- Joins a cylinder's rod to the fork above it, and lets the fork twist freely about the rod's axis.
- Datum: the fork's lower face.
- Above: the fork's base is 21 mm thick with a thread M20 x 1.5 right through. A tool can reach in only from above, between the ears, along the axis.
- Below: a double-row ball bearing 17 x 40 x 17.5 mm with its upper face 4.5 mm down. A nut M17 x 1, 8.7 mm thick, clamps it from underneath.
- The rod's head surrounds the axis with a 34 mm hole from 0.5 to 4.5 mm down.
- Load: 8.0 kN, push or pull.
- The part is exposed where rod and fork meet. 240 a year.

The joint is exposed and can't be painted, so the piece is turned from stainless 303, which cuts cleanly.

A 32 mm collar bears on the fork's face and passes the head's 34 mm hole with 1 mm all round. Under it a 23 mm shoulder, 1 mm high, touches only the bearing's inner ring. Push therefore goes from collar to bearing without loading a thread. Pull goes through the undercut above the M17 thread, 15.4 mm across: 8,030 / 186 = 43 MPa.

The stud is 20 mm long, 1 mm short of the fork's throat. A 10 mm hexagon socket, broached 9 mm deep in its end, lets a key tighten it from between the ears. A drilled hole 12 mm deep gives the broach's chips somewhere to go. The undercut at the stud's root lets the collar seat fully.

The part in CadQuery (millimetres):

```python
"""Rod end. Z points up along the rod's axis; the fork's lower face, the datum, is at z = END_TOP = 16."""

import math
import cadquery as cq

EDGE = 0.5  # lead-in on bores, spigots and shaft ends, and the break on edges that a hand meets
RELIEF_W = 3
RELIEF_OUTSIDE = 2.3
FORK_THROAT = 43
FORK_BASE_T = 21
FORK_BOTTOM = -FORK_THROAT - FORK_BASE_T
LEG_LENGTH = 745
ROD_TOP = 665
ROD_END_GAP = 0.5
END_TOP = LEG_LENGTH + FORK_BOTTOM - ROD_TOP
HEAD_TOP = END_TOP - ROD_END_GAP
TWIST_BEARING = (17, 40, 17.5)
HEAD_LIP_T = 4
TWIST_BEARING_TOP = HEAD_TOP - HEAD_LIP_T
TWIST_BEARING_Z = TWIST_BEARING_TOP - TWIST_BEARING[2]
END_STUD_D, END_STUD_L, END_SHOULDER_D, END_COLLAR_D, END_TIP, TWIST_NUT = 20, 20, 23, 32, -16, (17, 28, 8.7)  # GUK 17
END_SOCKET, END_SOCKET_DEPTH, END_DRILL_DEPTH = 10, 9, 12  # for a hexagon key between the fork's ears
END_OUTSIDE = [(TWIST_BEARING[0], END_TIP, TWIST_BEARING_TOP, 0.7, 0), (END_SHOULDER_D, TWIST_BEARING_TOP, TWIST_BEARING_TOP + 1, 0.2, 0),
               (END_COLLAR_D, TWIST_BEARING_TOP + 1, END_TOP, EDGE, EDGE), (END_STUD_D, END_TOP, END_TOP + END_STUD_L, 0, 1)]
END_RELIEFS = [(TWIST_NUT[0] - 1.6, TWIST_BEARING_Z - 1, TWIST_BEARING_Z + 1), (END_STUD_D - RELIEF_OUTSIDE, END_TOP, END_TOP + RELIEF_W)]


def turned(d, low, high, below, above):
    """One step of a turned piece: its diameter, from, to, then its lower and upper chamfers."""
    step = cq.Workplane("XY", origin=(0, 0, low)).circle(d / 2).extrude(high - low)
    if below:
        step = step.edges("<Z").chamfer(below)
    if above:
        step = step.edges(">Z").chamfer(above)
    return step


def groove(floor_d, low, high, depth):
    """Ring that cuts a groove; the depth runs outward from its floor."""
    return cq.Workplane("XY", origin=(0, 0, low)).circle(floor_d / 2 + depth).circle(floor_d / 2).extrude(high - low)


part = cq.Workplane("XY")
for step in END_OUTSIDE:
    part = part.union(turned(*step))
for relief in END_RELIEFS:
    part = part.cut(groove(*relief, 2))

socket = (
    cq.Workplane("XY", origin=(0, 0, END_TOP + END_STUD_L))
    .polygon(6, (END_SOCKET + 0.1) / math.cos(math.pi / 6))
    .extrude(-END_SOCKET_DEPTH)
)

result = part.faces(">Z").workplane().hole(END_SOCKET, END_DRILL_DEPTH).cut(socket)
```
